- Carries a microplate (127.76 x 85.48 mm, up to 260 g) in a centrifuge at 5,500 rpm, and swings out by 90°.
- Datum: its pin axis, 78 mm from the spindle. The plate's underside lies 70 mm below it.
- It hangs between two yoke arms, 165 mm apart, on two pins with bronze bushes of 25 mm outside diameter and 22 mm bore.
- Swung out, it must stay within 181 mm of the spindle, and on the way there within 187 mm.
- At rest it must fall back by itself against stops on the yoke, 26 mm inward of the pins and 18 to 22 mm below them.
- A gripper lowers the plate. Its fingers, 36 mm wide, pass the middle of both long sides. The plate may arrive 2 mm off.
- Splashes of salt buffer, 20,000 runs.
- 80 a year.

With its plate the bucket pulls with about 45 kN, much of it from its own mass. That favours 7075, milled from one block without joints.

About 32 kN bears on the floor, between cheeks 150 mm apart: 32,000 x 0.15 / 8 = 600 N m. A plain 5 mm floor, though lighter, would still see about 1,000 MPa. Two ribs, 8 mm wide and 24 deep with the floor, bring it to about 280 MPa at most, against about 360 at yield in plate 100 mm thick, which the block needs. Toward the cheeks they slope to 12 mm, which saves mass and keeps the swung bucket within 180 mm.

The cheeks are 14 mm thick and 58 wide. Beside the eye, 22.5 kN on 462 mm² is 49 MPa. Their roots have a 4 mm radius, and their upper corners are cut off to swing past the stops.

The whole bucket sits 3 mm outside its pins. On an 11 mm pin radius it falls back up to a friction of 0.27. Guides at the plate's ends and along its long sides rise 7 mm above the floor, with their upper 4 mm sloped at 30°: they catch it 2.3 mm off, both along its length and sideways. Those along its long sides leave the middle free for the fingers. If these four ended 3 mm above the floor without a slope, they would catch a plate only 0.36 mm off sideways, not 2, and one further off would stand on them, askew, when the rotor starts.

The part in build123d (millimetres):

```python
"""Bucket. A floor for the plate, on two ribs between two cheeks; its guides slope inward. Not shaped, it lacks the slopes of keel and cheeks, and the roots are square."""

import math
from build123d import *

CUT = Mode.SUBTRACT


def grid(xs, ys, zs):
    return [(x, y, z) for x in xs for y in ys for z in zs]


def both(half, middle=0):
    return (middle - half, middle + half)


NEST_L, NEST_W, NEST_DEPTH = 128.5, 86.2, 3  # pocket for an ANSI/SLAS 1 microplate at its largest
FLARE_H, FLARE_ANGLE = 4, 30  # the slope that leads a plate into its pocket
FLARE = FLARE_H * math.tan(math.radians(FLARE_ANGLE))
GUIDE_T = 2.9
PIN_R = 78
EYE_D = 25
SWING_R = 148
BUCKET_T, BUCKET_HALF, BUCKET_CHEEK, ROOT_R, LUG, LUG_CORNER = 5, (46, 82), (14, 29), 4, 31, (19, 21)
KEEL_T, KEEL_END, KEEL_HALF, KEEL_RIB, KEEL_ROOM = 24, 12, 46, 8, 54  # two ribs, deepest in the middle
END_GUIDE_YS = (38, BUCKET_HALF[0])
BUCKET_BIAS = 3
RELIEF_L, RELIEF_W = 10, END_GUIDE_YS[0] - BUCKET_CHEEK[1]  # frees the floor's edge from the cheek's root
BUCKET_FLOOR = PIN_R - SWING_R
RELIEFS = grid(both(NEST_L / 2 + RELIEF_L - 0.5), both(BUCKET_CHEEK[1] + RELIEF_W / 2, -BUCKET_BIAS), [BUCKET_FLOOR - BUCKET_T])


def across(along, span):
    """The sketch plane at one end of a span. Its axes are x, y across z; y, z across x; x, z across y."""
    return {"z": Plane.XY.offset(span[0]), "x": Plane.YZ.offset(span[0]), "y": Plane.XZ.offset(-span[1])}[along]


def pad(sketch, along, span, mode=Mode.ADD):
    plane = across(along, span)
    extrude(sketch.moved(plane.location), amount=span[1] - span[0], dir=plane.z_dir, mode=mode)


def rectangle(us, vs, r=0):
    with BuildSketch() as sketch:
        with Locations((sum(us) / 2, sum(vs) / 2)):
            RectangleRounded(us[1] - us[0], vs[1] - vs[0], r) if r else Rectangle(us[1] - us[0], vs[1] - vs[0])
    return sketch.sketch


def outline(corners):
    """A polygon; a corner (u, v, r) is rounded."""
    points = [c[:2] for c in corners]
    turn = sum(a[0] * b[1] - a[1] * b[0] for a, b in zip(points, points[1:] + points[:1]))
    with BuildSketch() as sketch:
        Polygon(*(points if turn > 0 else points[::-1]), align=None)
        for r in sorted({c[2] for c in corners if len(c) > 2 and c[2]}):
            fillet([sketch.vertices().sort_by_distance((*c[:2], 0))[0] for c in corners if c[2:] == (r,)], r)
    return sketch.sketch


def mirrored(half):
    """The corners of a whole outline from those on one side of u = 0."""
    return [*half, *((-c[0], *c[1:]) for c in reversed(half))]


def block(xs, ys, zs, r=0, along="z", mode=Mode.ADD):
    us, vs, span = {"z": (xs, ys, zs), "x": (ys, zs, xs), "y": (xs, zs, ys)}[along]
    pad(rectangle(us, vs, r), along, span, mode)


def pocket(xs, ys, zs, r=0, along="z"):
    block(xs, ys, zs, r, along, CUT)


def discs(d, centres, along, span, mode=Mode.ADD):
    with BuildSketch() as sketch:
        with Locations(*(tuple(c[:2]) for c in centres)):
            Circle(d / 2)
    pad(sketch.sketch, along, span, mode)


def holes(d, centres, along, span):
    discs(d, centres, along, span, CUT)


def slots(length, width, centres, along, span, angle=0):
    with BuildSketch() as sketch:
        with Locations(*(tuple(c[:2]) for c in centres)):
            SlotOverall(length, width, rotation=angle)
    pad(sketch.sketch, along, span, CUT)


def keel_corners():
    """One sloping end of a bucket's underside, seen along y."""
    return [(KEEL_HALF, BUCKET_FLOOR - KEEL_T), (BUCKET_HALF[1], BUCKET_FLOOR - KEEL_END)]


def lug_corners():
    """The top of a bucket's cheek, seen along x; its corners are cut off, and swing past the yoke's rests."""
    half = BUCKET_CHEEK[1]
    return [(u - BUCKET_BIAS, z) for u, z in mirrored([(half, LUG - LUG_CORNER[1]), (half - LUG_CORNER[0], LUG)])]


shaped = True

(wide, long), (thick, half), y, lip = BUCKET_HALF, BUCKET_CHEEK, -BUCKET_BIAS, BUCKET_FLOOR + NEST_DEPTH
inside, end, under = long - thick, NEST_L / 2 + GUIDE_T, BUCKET_FLOOR - KEEL_T
slope = lambda middle, foot: outline([(middle + u, z) for u, z in mirrored([(foot, lip), (foot + FLARE, lip + FLARE_H)])])
with BuildPart() as guides:
    for u, v, _ in grid(both(1), both(1), [0]):
        block(sorted((u * NEST_L / 2, u * end)), sorted(y + v * at for at in (END_GUIDE_YS[0], END_GUIDE_YS[1] - 2)), (BUCKET_FLOOR, lip + FLARE_H))
    pad(slope(0, NEST_L / 2), "y", both(wide, y), CUT)  # across the full width, so the long sides' guides come after it
    for u, v, _ in grid(both(1), both(1), [0]):
        block(sorted((u * 28, u * 44)), sorted((y + v * NEST_W / 2, y + v * wide)), (BUCKET_FLOOR, lip + FLARE_H))
    pad(slope(y, NEST_W / 2), "x", both(NEST_L / 2 - 1), CUT)
with BuildPart() as part:
    root = [(inside, BUCKET_FLOOR, ROOT_R)] if shaped else [(inside, BUCKET_FLOOR + ROOT_R), (inside - ROOT_R, BUCKET_FLOOR + ROOT_R), (inside - ROOT_R, BUCKET_FLOOR)]
    keel = keel_corners() if shaped else [(long, under)]
    pad(outline(mirrored([*keel, (long, LUG), (inside, LUG), *root])), "y", both(half, y))
    pocket(both(KEEL_ROOM), both(half - KEEL_RIB, y), (under, BUCKET_FLOOR - BUCKET_T), r=8.5)
    if shaped:
        pad(outline([*lug_corners(), (y - half, LUG + 1), (y + half, LUG + 1)]), "x", both(long), CUT)
    block(both(end), both(wide, y), (BUCKET_FLOOR - BUCKET_T, BUCKET_FLOOR))
    slots(2 * RELIEF_L + RELIEF_W, RELIEF_W, RELIEFS, "z", (BUCKET_FLOOR - BUCKET_T, BUCKET_FLOOR))
    add(guides.part)
    holes(EYE_D, [(0, 0)], "x", both(long))

result = part.part
```
